On the front of an outdoor camera a small gear motor swings a wiper, and this part joins its shaft to the arm. The shaft is 4 mm thick with a flat 0.5 mm deep, and stands 8.5 mm out of the housing's face; the arm is a spring leaf, 8 mm wide and 0.4 mm thick with a hole for an M3 screw, and must sit 14 mm above the face. The torque is 0.2 N m, 0.4 at most, over a sweep of 75°, in rain and frost. The arm must be replaceable, the part mustn't rub on the face, and 200 are made a year.

It is a tiny piece with features from three directions, and 200 a year don't pay for a mould. I print it in PA12 powder, which stands rain and frost: a cylinder 12 mm across and 14 mm tall.

The D-shaped bore is 7.5 mm deep, and the shaft's end stops on its floor. That sets the hub 1 mm clear of the face with no gauge. An M3 set screw presses on the shaft's flat from the side.

On top, a channel 8.3 mm wide and 1 mm deep takes the arm at 14 mm, so the torque goes into its walls and not into the screw's friction. Threads in nylon wear out, so both screws run in melted-in M3 inserts, for which there are 4 mm holes. Between the upper hole and the shaft's bore 1.2 mm of floor remains.

The part in CadQuery (millimetres):

```python
"""Wiper hub. The shaft's axis is z, which points away from the camera; the housing's face lies at z = BEZEL_T, not at 0."""

import math

import cadquery as cq

BEZEL_T = 10
WIPER_SHAFT = 4
WIPER_HUB = 12
WIPER_HUB_H = 14
WIPER_SHAFT_OUT = 8.5
WIPER_INSERT, WIPER_SINK = (4, 3), 0.5  # heat-set insert M3 x 3: hole and length
ARM_W = 8
CLEAR = {3: 3.4, 4: 4.5, 5: 5.5, 6: 6.6, 8: 9}

WIPER_SCREW = cq.Workplane("ZX", origin=(0, WIPER_HUB / 2, BEZEL_T + 5))
ARM_SEAT = cq.Workplane("XY", origin=(0, 0, BEZEL_T + WIPER_HUB_H))

hub = cq.Workplane("XY", origin=(0, 0, BEZEL_T + 1)).circle(WIPER_HUB / 2).extrude(WIPER_HUB_H)

# the channel keys the arm
hub = hub.cut(ARM_SEAT.box(WIPER_HUB, ARM_W + 0.3, 1, centered=(True, True, False)))

# D bore; the shaft's end stops on its floor
bore_r = WIPER_SHAFT / 2 + 0.1
flat_y = WIPER_SHAFT / 2 - 0.4
flat_x = math.sqrt(bore_r**2 - flat_y**2)
bore = (
    cq.Workplane("XY", origin=(0, 0, BEZEL_T))
    .moveTo(-flat_x, flat_y)
    .threePointArc((0, -bore_r), (flat_x, flat_y))
    .close()
    .extrude(WIPER_SHAFT_OUT)
)
hub = hub.cut(bore)

hub = (
    hub.copyWorkplane(WIPER_SCREW)
    .pushPoints([(0, 0)])
    .cboreHole(CLEAR[3], WIPER_INSERT[0], WIPER_SINK + WIPER_INSERT[1], WIPER_HUB / 2)
    .copyWorkplane(ARM_SEAT)
    .pushPoints([(0, 0)])
    .cboreHole(CLEAR[3], *WIPER_INSERT, WIPER_INSERT[1] + 1.3)
)

result = hub
```
